- Ends the upward travel of a sliding brush motor under water. When the brush loses its suction, two springs throw motor and brush upward; one buffer on each of two guide rods stops them.
- Datum: the rod's axis, with z = 0 at the top of the motor's plate in its highest position.
- A carrier lies above, underside at z = 14. Springs hold it down on rollers, and it can rise 40 mm off them. With its rods it has a mass of about 3.4 kg; motor and brush have about 10 kg. Round the rod it is an ear 36 mm wide, with a round end. Under it the rod has a collar 30 mm across, from z = 8 to 14. The buffer must stay on this collar without tools or glue.
- A plastic bush flange, 30 mm across, rises with the plate to z = 6.5 and must not be what stops it.
- The motor's flange comes within 25.5 mm of the rod's axis.
- Energy from a 20 mm rise: 3.3 J a rod, before water drag.
- Sea water. 60 a year.

The blow should land on the plate, not on the bush flange or the collar. So the buffer is a ring round both, in 95 Shore A polyether polyurethane, which takes repeated blows and sea water; the polyester kind breaks down in water. At 60 a year it is turned from cast tube; a mould wouldn't pay.

It fills the 14 mm between plate and carrier. The upper 6 mm is bored 29.6 mm and stretched over the 30 mm collar, so it holds itself. The lower 8 mm is bored 31 mm and passes the rising flange with 0.5 mm all round.

The flange stops 1.5 mm short of the collar, and that is the give the ring has before they meet. At a modulus near 50 MPa, the ring's 500 mm² of section take about 2 J in 1.5 mm. That is enough, since the carrier gives way: the ring only has to bring it to one speed with motor and brush, which takes 3.4/13.4 of the 3.3 J, or 0.8 J, before water drag. The rest lifts all three against the carrier's springs. How much of the blow the water takes first must be tested. An outside diameter of 40 mm leaves 5.5 mm to the motor's flange. It stands 2 mm out past the carrier's ear, which still backs most of the wall.

The model, in CadQuery:

```python
"""Float buffer."""

import cadquery as cq

CARRIER_Z = 323
ROD_COLLAR = 30
ROD_COLLAR_T = 6
PLATE_Z = 294
PLATE_T = 15
FLOAT_BUFFER_D = 40
FLOAT_BUFFER_BORE = 31
FLOAT_BUFFER_GRIP = 0.4

edge = 0.5
height = CARRIER_Z - PLATE_Z - PLATE_T

bore = cq.Workplane("XY").circle(FLOAT_BUFFER_BORE / 2).extrude(height - ROD_COLLAR_T)
ring = (
    cq.Workplane("XY")
    .circle(FLOAT_BUFFER_D / 2)
    .circle((ROD_COLLAR - FLOAT_BUFFER_GRIP) / 2)
    .extrude(height)
    .cut(bore)
    .faces("<Z or >Z")
    .edges()
    .chamfer(edge)
)

result = ring
```
